Design the moving half of a drone arm's folding joint. Datum: the arm tube's axis, x outward, y sideways, z up.

- Arm tube: 60 mm outside, starting at x 29.
- Pivot: upright sleeve, 16 mm, at (0, 24), between fork cheeks 72 mm apart. The fork's web is at x −70.
- Open stop: upright 10 mm pin on the fork at (−57, −46).
- Folded stop: fork's side, y 38.4, after 138°.
- Latch lever: swings on an upright 6 mm pin at (36, −43), between cheeks 36.8 mm apart. Its spring, 6.8 mm inside, pushes at x 52 from a seat at y −35.5.
- The lever's 4 mm locking plunger drops in at (−18, −46.5), from above or below. There the lever has pads 32 mm apart, and the inside of its back is at y −52.
- Two 9 mm cables and a 3.5 mm lead pass inside, round a saddle of 22.5 mm radius and 48 mm height on the pivot.

Thrust: 804 N upward at x 575. Half the joints are fitted upside down. Outdoors; 16,000 a year.

Thrust bends the joint with 804 × 0.575 = 462 N m. I take this at two eyes as far apart as the fork allows: the block is 70.8 mm high, and its eyes are at least 8.5 mm thick. Each gets about 7.5 kN, which presses on the sleeve with 7,500 / (16 × 8.5) = 55 MPa.

Between the eyes the block is hollow and open toward the fork, so saddle and cables fit inside.

A380 die casting suits 16,000 a year and forms the hollow, lugs and spring peg in one shot. Everything is symmetrical about the tube's mid-plane, so one die serves both ways up.

The tube seat is bored to 60.3 mm over 46 mm, which leaves a glue line. Four M5 threads, two above and two below, take screws that back up the glue. Pivot and lever holes are reamed.

A nose meets the 10 mm pin when the arm is open, and a post on an outrigger meets the fork at 138°.

The model, in build123d:

```python
"""Hinge block."""

import math
from build123d import *

DRAFT, DIE_DRAFT = 1, 1.5  # degrees; this casting uses both
PITCH = {2: 0.4, 2.5: 0.45, 3: 0.5, 4: 0.7, 5: 0.8, 6: 1, 8: 1.25, 10: 1.5}
CUT = Mode.SUBTRACT
DOWN = (0, 0, -1)
AFT = (0, 1, 0)
RIGHT = (1, 0, 0)
BOTH = (1, -1)
XY, XZ, YZ = Plane.XY, Plane.XZ, Plane.YZ
ACROSS = Plane((0, 0, 0), x_dir=RIGHT, z_dir=AFT)  # sketches in x and -z, heights along y


def sin(degrees):
    return math.sin(math.radians(degrees))


def cos(degrees):
    return math.cos(math.radians(degrees))


def tan(degrees):
    return math.tan(math.radians(degrees))


def corners(x, y):
    return [(x, y), (-x, y), (-x, -y), (x, -y)]


def rect(x0, x1, y0, y1):
    return [(x0, y0), (x1, y0), (x1, y1), (x0, y1)]


def both_y(half):
    """An outline from its half at +y."""
    return half + [(p[0], -p[1], *p[2:]) for p in reversed(half) if p[1]]


def turned(points, angle, about=(0, 0)):
    x, y = about
    return [(x + (p[0] - x) * cos(angle) - (p[1] - y) * sin(angle), y + (p[0] - x) * sin(angle) + (p[1] - y) * cos(angle), *p[2:]) for p in points]


def moved(points, x, y):
    return [(p[0] + x, p[1] + y, *p[2:]) for p in points]


def outline(points, r=0):
    """A sketched polygon; corners are rounded by r, or by a point's third number."""
    with BuildSketch() as sketch:
        Polygon(*[p[:2] for p in points], align=None)
        radii = {p[:2]: p[2] if len(p) > 2 else r for p in points}
        for radius in set(radii.values()) - {0}:
            fillet([v for v in sketch.vertices() if any(math.dist(p, (v.X, v.Y)) < 1e-6 and k == radius for p, k in radii.items())], radius)
    return sketch.face()


def prism(points, z0, z1, r=0, draft=0, on=XY):
    """An outline extruded from z0 to z1 of a plane; with draft it is at full size at z0 and shrinks toward z1."""
    solid = Solid.extrude(Pos(0, 0, z0) * outline(points, r), (0, 0, z1 - z0))
    if draft:
        walls = [face for face in solid.faces() if abs(face.normal_at().Z) < 0.5]
        solid = solid.draft(walls, Plane((0, 0, z0), z_dir=(0, 0, z1 - z0)), draft)
    return on.location * solid


def pad(points, z0, z1, r=0, draft=DRAFT, on=XY, mode=Mode.ADD):
    add(prism(points, z0, z1, r, draft, on), mode=mode)


def pocket(points, z0, z1, r=0, draft=DRAFT, on=XY):
    pad(points, z0, z1, r, draft, on, CUT)


def pad_both(points, z, r=0, draft=DIE_DRAFT, on=XY, mode=Mode.ADD):
    """Extruded to both sides of the parting plane."""
    add([prism(points, 0, way * z, r, draft, on) for way in BOTH], mode=mode)


def posts(d, z0, z1, spots=((0, 0),), draft=DRAFT, on=XY, mode=Mode.ADD):
    """Round bosses, d across at z0 and tapering toward z1."""
    tip, height = d / 2 - abs(z1 - z0) * tan(draft), abs(z1 - z0)
    feet = [Plane(on.from_local_coords((x, y, z0)), x_dir=on.x_dir, z_dir=on.z_dir * (z1 - z0)) for x, y in spots]
    add([Solid.make_cone(d / 2, tip, height, foot) if draft else Solid.make_cylinder(d / 2, height, foot) for foot in feet], mode=mode)


def bores(d, z0, z1, spots=((0, 0),), draft=0, on=XY):
    posts(d, z0, z1, spots, draft, on, CUT)


def rod(d, z0, z1, spots=((0, 0),), on=XY):
    posts(d, z0, z1, spots, 0, on)


def spin(profile, r=0, on=XY, mode=Mode.ADD):
    """A profile of (radius, height) revolved about the plane's normal."""
    revolve(on.location * XZ.location * outline(profile, r), Axis(on.origin, on.z_dir), mode=mode)


def hole(at, along, d, depth, ream=False):
    if ream:
        return dict(at=tuple(at), along=tuple(along), d=round(d - 0.2, 1), depth=depth, ream=d)
    return dict(at=tuple(at), along=tuple(along), d=d, depth=depth)


def tapped(at, along, size, thread):
    return dict(hole(at, along, round(size - PITCH[size] + 0.01, 1), thread + 4 * PITCH[size]), tap=size, tap_depth=thread)


def drill(holes):
    """Drilled, reamed and tapped holes, each with its drill's point."""
    for h in holes:
        r, depth = h.get("ream", h["d"]) / 2, h["depth"]
        mouth = [(h["tap"] / 2, -0.5), (h["tap"] / 2, h["tap_depth"]), (r, h["tap_depth"])] if "tap" in h else [(r, -0.5)]
        spin([(0, -0.5), *mouth, (r, depth), (0, depth + r / tan(59))], on=Plane(h["at"], z_dir=h["along"]), mode=CUT)


STOCK = 0.4  # left on a casting's machined faces
TUBE_D = 60
SLEEVE_D = 68
TUBE_SEAT = TUBE_D + 0.3  # takes the tube's tolerance and a glue line


def tube_seat(on, mouth, floor):
    """A bored socket for an arm tube, with its lead-in."""
    lead = math.copysign(0.6, floor - mouth)
    spin([(0, mouth), (TUBE_SEAT / 2 + 0.6, mouth), (TUBE_SEAT / 2, mouth + lead), (TUBE_SEAT / 2, floor), (0, floor)], on=on, mode=CUT)


FOLD = 138
PIVOT = (0, 24)
EYE_R = 15
FORK_TOP = 43
SLIDE_DRAFT = 0.6
BLOCK_W, BLOCK_H, BLOCK_SEAT, BLOCK_END = 34, 35.4, 29, 75
KEEPER, KEEPER_D = (-57, -46), 10  # 3 mm outside the lever's pin, so that the load draws the lever shut
LEVER_PIN = (36, -43)
SPRING_X = 52
SPRING_SEAT = -SLEEVE_D / 2 - 1.5
CATCH_AT = (-18, -46.5)
CATCH_PIN = 4
CATCH_LUG = 15.5
SLEEVE_OD, EYE_WALL, EYE_EDGE, TUBE_PINS, PIN_PAD = 16, 8.5, 42, [(45, 0), (64, 0)], 40
FOLD_STOP_D = 12
FOLD_STOP, = turned([(-41, PIVOT[1] + EYE_R + 5.4)], -FOLD, PIVOT)
BLOCK_HOLES = [hole((*PIVOT, BLOCK_H), DOWN, SLEEVE_OD, 2 * BLOCK_H + 2, ream=True), hole((*LEVER_PIN, 18), DOWN, 6.1, 38, ream=True),
    hole((*CATCH_AT, CATCH_LUG), DOWN, CATCH_PIN + 0.5, 2 * CATCH_LUG + 1)]
BLOCK_HOLES += [tapped((x, y, way * PIN_PAD), (0, 0, -way), 5, 13) for x, y in TUBE_PINS for way in BOTH]


def hinge_block_casting():
    with BuildPart() as part:
        nose = KEEPER[0] + KEEPER_D / 2
        pad_both([(-44, -BLOCK_W, 3), (BLOCK_SEAT, -BLOCK_W, 5), (BLOCK_SEAT, EYE_EDGE, 5), (-14, EYE_EDGE, 12), (-44, -8, 6)], BLOCK_H, draft=DRAFT)
        pad_both([(nose, -50), (nose + 5.5, -50), (nose + 7, -36), (-36, -BLOCK_W - 0.5), (-36, -30), (nose, -30)], 14, 1, DRAFT)
        pad_both([(nose + 3, -49.5), (-8, -BLOCK_W - 0.6), (-8, 2 - BLOCK_W), (nose + 3, 2 - BLOCK_W)], 3.5, draft=DRAFT)
        x, y = FOLD_STOP
        pad_both([(BLOCK_SEAT - 4, 32), (x, y - 2.5), (x, y + 2.5), (BLOCK_SEAT - 4, 37)], BLOCK_H - 0.2, draft=DRAFT)
        rod(SLEEVE_D, BLOCK_SEAT - 2, BLOCK_END, on=YZ)
        rod(11, -SLEEVE_D / 2 + 3, SPRING_SEAT, [(SPRING_X, 0)], ACROSS)
        rod(5.6, SPRING_SEAT, SPRING_SEAT - 3, [(SPRING_X, 0)], ACROSS)
        pad_both(moved(corners(3, 6), LEVER_PIN[0], LEVER_PIN[1] + 6), 18, draft=DIE_DRAFT)
        pad_both(moved(corners(2.2, 5), CATCH_AT[0], CATCH_AT[1] + 8.5), CATCH_LUG - 1)
        for way in BOTH:
            posts(10, 0, way * CATCH_LUG, [CATCH_AT])
            posts(13, 0, way * 18, [LEVER_PIN], DIE_DRAFT)
            bores(5, way * 18, 0, [LEVER_PIN], DIE_DRAFT)
            posts(11, way * 28, way * PIN_PAD, TUBE_PINS, 2)
            bores(3.4, way * PIN_PAD, way * 32, TUBE_PINS, 2)
            posts(FOLD_STOP_D + 2 * (BLOCK_H + 1) * tan(DRAFT), 0, way * (FORK_TOP - 1), [FOLD_STOP])
            bores(6.4, way * FORK_TOP, 0, [FOLD_STOP], DRAFT)
        eye = BLOCK_H - EYE_WALL
        pocket(both_y([(4 - BLOCK_W, BLOCK_H - 4), (0, BLOCK_H - 4), (10, eye), (EYE_EDGE - 4, eye)]), -54, BLOCK_SEAT - 4, 3, SLIDE_DRAFT, YZ)
        pocket(rect(20, 60, -eye, eye), -54, 13, draft=SLIDE_DRAFT, on=YZ)
        bores(TUBE_SEAT - 2 * STOCK, BLOCK_END, BLOCK_SEAT + STOCK, draft=1.2, on=YZ)
        bores(48, BLOCK_SEAT + 1, BLOCK_SEAT - 5, draft=3, on=YZ)
    return part.part


with BuildPart() as part:
    add(hinge_block_casting())
    tube_seat(YZ, BLOCK_END, BLOCK_SEAT)
    drill(BLOCK_HOLES)

result = part.part
```
